- Frames the lens of a mini drone's camera and ties the camera to the nose.
- Datum: lens axis, z 0 on the outside of the nose, forward positive; mm.
- Nose wall: 0.9 thick, with a 5.1 hole split across its middle between two shells that close round the part.
- A brow above the lens leaves a space 5.7 across in front of the wall.
- Camera: 5.5 square front face at z -1.3. Its lens barrel is 3.1 across, and the glass reaches z 0.95.
- A folded motor pod parks at z 1.8.
- Glue is allowed on the barrel. Loads are only knocks by fingers.
- 200,000 a year.

The two shells close round this part, so it can be a flanged ring that needs no fixing to them. I mould it in black ABS. The front ring is 5.6 mm across and 1 mm thick, which fits under the brow, stands 0.05 mm proud of the glass and leaves 0.8 mm to the folded pod.

Behind it a 5.0 mm spigot passes through the wall and seats on the camera's face at z -1.3. The 0.9 mm wall is then caught between ring and camera, with 0.4 mm to spare. The bore is 3.16 mm, so the barrel has 0.03 mm all round for glue. Small chamfers break the spigot's rear edge and lead the barrel into the bore. Six shallow notches mark the ring's rim. The parting line runs at the back of the ring, with the bore on the core, so the tool simply opens.

The part in OpenSCAD (millimetres):

```openscad
// Bezel.

$fn = 96;

GLUE_GAP = 0.03;
BEZEL_D = 5.6;
BEZEL_T = 1;
BEZEL_SPIGOT_D = 5;
BEZEL_NOTCHES = 6;
LENS_D = 3.1;
CAMERA_BACKSET = 1.3; // the bezel's spigot seats on the camera and leaves this gap for the nose wall

bore = LENS_D / 2 + GLUE_GAP;
seat = -CAMERA_BACKSET;

module ring() {
    rotate_extrude()
        polygon([
            [bore + 0.15, seat],
            [BEZEL_SPIGOT_D / 2 - 0.15, seat],
            [BEZEL_SPIGOT_D / 2, seat + 0.2],
            [BEZEL_SPIGOT_D / 2, 0],
            [BEZEL_D / 2, 0],
            [BEZEL_D / 2, BEZEL_T - 0.2],
            [BEZEL_D / 2 - 0.2, BEZEL_T],
            [bore + 0.2, BEZEL_T],
            [bore, BEZEL_T - 0.2],
            [bore, seat + 0.2]
        ]);
}

module notches() {
    for (i = [0 : BEZEL_NOTCHES - 1])
        rotate([0, 0, 30 + i * 360 / BEZEL_NOTCHES])
            translate([BEZEL_D / 2, 0, BEZEL_T])
                cube([0.7, 1, 0.8], center = true);
}

module bezel() {
    difference() {
        ring();
        notches();
    }
}

bezel();
```
